The gap between a drive tray's top front edge and the steel roof of its bay has to be bridged electrically, 500 times over, as the tray slides in rearwards. The tray offers a steel flange 0.6 mm thick and 95 mm wide along its front edge. Measured forward from the shield's inner face, that edge is at 12.5 mm; at the flange's root, up to 1.2 mm, are five notches 8 mm wide at 16.6 mm pitch, and one pitch further the corner is cut open. The roof is 1.3 mm above the flange's top. The bezel, fitted afterwards, has three ribs that stand 0.7 mm in front of the flange's edge and end 0.3 mm below its top. The piece should go on by hand without fasteners; 200,000 a year.

Stainless spring steel only 0.05 mm thick can be pressed far without taking a set. The strip arches from the notches to the flange's front edge, with its crown 2.9 mm above the flange, so the roof presses it down by 1.6 mm. The estimated stress of 570 MPa is still to be tested.

It is 91.3 mm wide, cut by 0.4 mm slits into 11 fingers of 8.3 mm pitch that follow an uneven roof separately. Bands left between the slits keep it one piece.

At the front a hook wraps the flange's edge and reaches 1.6 mm back underneath. At the rear six lips, 7.5 mm wide and 0.6 mm deep, snap into the notches and the open corner. Pressed down, the strip rocks on the hook and slides at the lips. As the tray goes in, the roof drags the strip forward; the bezel's ribs stop it there and keep it hooked. A progressive die stamps and forms it.

The part in CadQuery (millimetres):

```python
"""Top fingers. Slid onto the flange from the front until its lips snap into the notches; z = 0 is the flange's top."""

import math

import cadquery as cq

T = 0.6
BEND_R = 0.6
CURVE = BEND_R + T
FINGER = 8.3
NOTCH_Y = CURVE
FLANGE_Y = 12.5
SLIT = 0.4
TOP_T, TOP_R, TOP_LIP, TOP_HOOK = 0.05, 0.225, 0.6, 1.6
TOP_PATH = [(NOTCH_Y - 0.2, -TOP_LIP), (NOTCH_Y - 0.2, -0.08, TOP_R), (7.4, 3.3, 3), (FLANGE_Y + 0.29, -0.15, TOP_R),
            (FLANGE_Y + 0.25, -T - TOP_T / 2, TOP_R), (FLANGE_Y - TOP_HOOK, -T - TOP_T / 2)]
TOP_FINGERS, TOP_LIP_W, TOP_EDGE, TOP_SLITS = 11, 7.5, 1.4, (2.2, 5.6, 12)  # y of the edge between the lips, the short slits' ends, the long ones' ends
TOP_LIPS = [k * FINGER for k in range(-5, 6, 2)]


def side(path, offset):
    """The ends of the lines and arcs beside a centre line with rounded corners."""
    points = [cq.Vector(p[0], p[1], 0) for p in path]
    ways = [(b - a).normalized() for a, b in zip(points, points[1:])]
    shifts = [cq.Vector(-w.y, w.x, 0) * offset for w in ways]
    ends = [points[0] + shifts[0]]
    for i in range(1, len(path) - 1):
        reach = path[i][2] * math.tan(ways[i - 1].getAngle(ways[i]) / 2)
        ends.append(points[i] - ways[i - 1] * reach + shifts[i - 1])
        ends.append(points[i] + ways[i] * reach + shifts[i])
    ends.append(points[-1] + shifts[-1])
    return [(p.x, p.y) for p in ends]


def band(path, thickness):
    """The section of a strip along its centre line."""
    there = side(path, thickness / 2)
    back = side(path, -thickness / 2)[::-1]
    shape = cq.Workplane("YZ").moveTo(*there[0])
    for start, end in zip(there[1:-1:2], there[2:-1:2]):
        shape = shape.lineTo(*start).tangentArcPoint(end, relative=False)
    shape = shape.lineTo(*there[-1]).lineTo(*back[0])
    for start, end in zip(back[1:-1:2], back[2:-1:2]):
        shape = shape.lineTo(*start).tangentArcPoint(end, relative=False)
    return shape.lineTo(*back[-1]).close()


def across(y, x=0, z=0):
    """The upright plane at y, with (x, z) as its coordinates, facing the rear."""
    return cq.Workplane("XZ", origin=(x, y, z))


def comb(count):
    """Where the slits between so many fingers lie."""
    return [(k - count / 2) * FINGER for k in range(1, count)]


half = TOP_FINGERS * FINGER / 2
strip = band(TOP_PATH, TOP_T).extrude(half, both=True)

lips = across(TOP_EDGE).pushPoints([(x, 0) for x in TOP_LIPS]).rect(TOP_LIP_W, 4).extrude(1)
strip = strip.cut(across(TOP_EDGE).rect(2 * half, 4).extrude(1).cut(lips))

for y0, y1 in ((0, TOP_SLITS[0]), TOP_SLITS[1:]):
    slits = (
        cq.Workplane("XY")
        .pushPoints([(x, (y0 + y1) / 2) for x in comb(TOP_FINGERS)])
        .rect(SLIT, y1 - y0)
        .extrude(5)
    )
    strip = strip.cut(slits)

result = strip
```
